A spring on top of a fuse must stay shut until the main elements have melted, and then be let go. Your part is the link that holds it. It lies electrically in parallel with the elements, which drop about 0.1 V at full load. It should carry next to nothing until they open, then melt at once.

From the fuse's centre (height, then distance in front of the axis):
- Lower anchor: vertical front edge of a copper foot, heights -31.9 to -27.9 mm, at 15 mm.
- Upper plate: a 1.6 mm hole whose rear edge is at 25.4 mm.
- Spring: pressed shut, its top is at 33.74 mm, with a 0.6 mm eyelet at 25.5 mm.

The spring pulls 3 N for 20 years. Quartz sand surrounds the span. The length must be taken up at assembly, since parts vary. Quantity: 60,000 a year.

High resistance with enough strength points to nichrome. At 0.2 mm diameter its section is 0.031 mm², so 3 N is about 95 MPa. The 63 mm between the joints has some 2 ohms, and 0.1 V drives about 0.05 A. Copper of the same size would carry nearly 3 A all the time.

The wire comes from the spool and is cranked and cut. Its lowest 3 mm lie flat along the foot's edge, which gives the braze a line instead of a point. From there it slants forward to the plate's hole, bears on the hole's rear edge and rises straight through the spring.

The top is left long at first. Once the spring is shut and the wire is taut, a 3 mm tail is bent over the leaf and welded, so differences in length between parts disappear in that bend.

The part in OpenSCAD (millimetres):

```openscad
// Indicator wire. Brazed to the lower foot's edge; its top end is drawn taut, bent over the shut leaf and welded there.

$fn = 96;

BLADE_W = 32;
BLADE_SETBACK = 14.5;  // entry edge to the back of the body; the standard's 15 at most, less the scatter of firing
LUG_GAP = 63;  // 65 between the lugs' middles; the standard takes 62 +-2.5 inside
BODY_W = 71;
PLATE_T = 2;
PANEL_H = 0.4;
GASKET_T = 0.5;
GASKET_SQUEEZE = 0.08;
FOOT_L = 40;
FOOT_T = 4;
LEAF_T = 0.12;
WIRE_D = 0.2;
WIRE_Y = -25.5;
WIRE_R = 0.3;
WIRE_TAIL = 3;
PLATE_Z = LUG_GAP / 2;
FACE_Z = PLATE_Z + PLATE_T;
FOOT_Z = PLATE_Z + PANEL_H - FOOT_T;
BODY_L = LUG_GAP - 2 * (GASKET_T - GASKET_SQUEEZE);
ENTRY_Y = BODY_W / 2 - BLADE_SETBACK;
BLADE_Y = ENTRY_Y - BLADE_W / 2;
ANCHOR_Y = BLADE_Y - (FOOT_L + WIRE_D) / 2;
WIRE_PATH = [
    [ANCHOR_Y, -FOOT_Z - WIRE_TAIL],
    [ANCHOR_Y, -FOOT_Z],
    [WIRE_Y, BODY_L / 2],
    [WIRE_Y, FACE_Z + 2 * LEAF_T + WIRE_D / 2]
];
hooked = true;

lower = [for (i = [0 : 2]) WIRE_PATH[i]];
end = WIRE_PATH[3];
tail = hooked ? [end, end - [WIRE_TAIL, 0]] : [end + [0, WIRE_TAIL]];

function along(a) = [cos(a), sin(a)];
function left(a) = [-sin(a), cos(a)];
function heading(p, q) = atan2(q[1] - p[1], q[0] - p[0]);

// [point, heading] along the bend of radius r at corner q, between p and s
function bend(p, q, s, r) =
    let (
        a = heading(p, q),
        b = heading(q, s),
        turn = b - a,
        side = sign(turn),
        centre = q - r * tan(abs(turn) / 2) * along(a) + side * r * left(a),
        steps = ceil(abs(turn) / 360 * $fn)
    )
    [for (j = [0 : steps])
        let (h = a + turn * j / steps)
        [centre - side * r * left(h), h]];

// Round wire of diameter d along a path of [y, z] points, its corners bent to radius r
module wire(path, d, r) {
    n = $fn;
    last = len(path) - 1;
    stations = concat(
        [[path[0], heading(path[0], path[1])]],
        [for (i = [1 : last - 1]) each bend(path[i - 1], path[i], path[i + 1], r)],
        [[path[last], heading(path[last - 1], path[last])]]
    );
    rings = len(stations);
    points = [
        for (s = stations, k = [0 : n - 1])
            let (
                a = 360 * k / n,
                p = s[0] + d / 2 * sin(a) * left(s[1])
            )
            [d / 2 * cos(a), p[0], p[1]]
    ];
    sides = [
        for (i = [0 : rings - 2], k = [0 : n - 1])
            let (m = (k + 1) % n)
            [i * n + k, i * n + m, (i + 1) * n + m, (i + 1) * n + k]
    ];
    caps = [
        [for (k = [0 : n - 1]) n - 1 - k],
        [for (k = [0 : n - 1]) (rings - 1) * n + k]
    ];
    polyhedron(points = points, faces = concat(sides, caps), convexity = 4);
}

wire(concat(lower, tail), WIRE_D, WIRE_R);
```
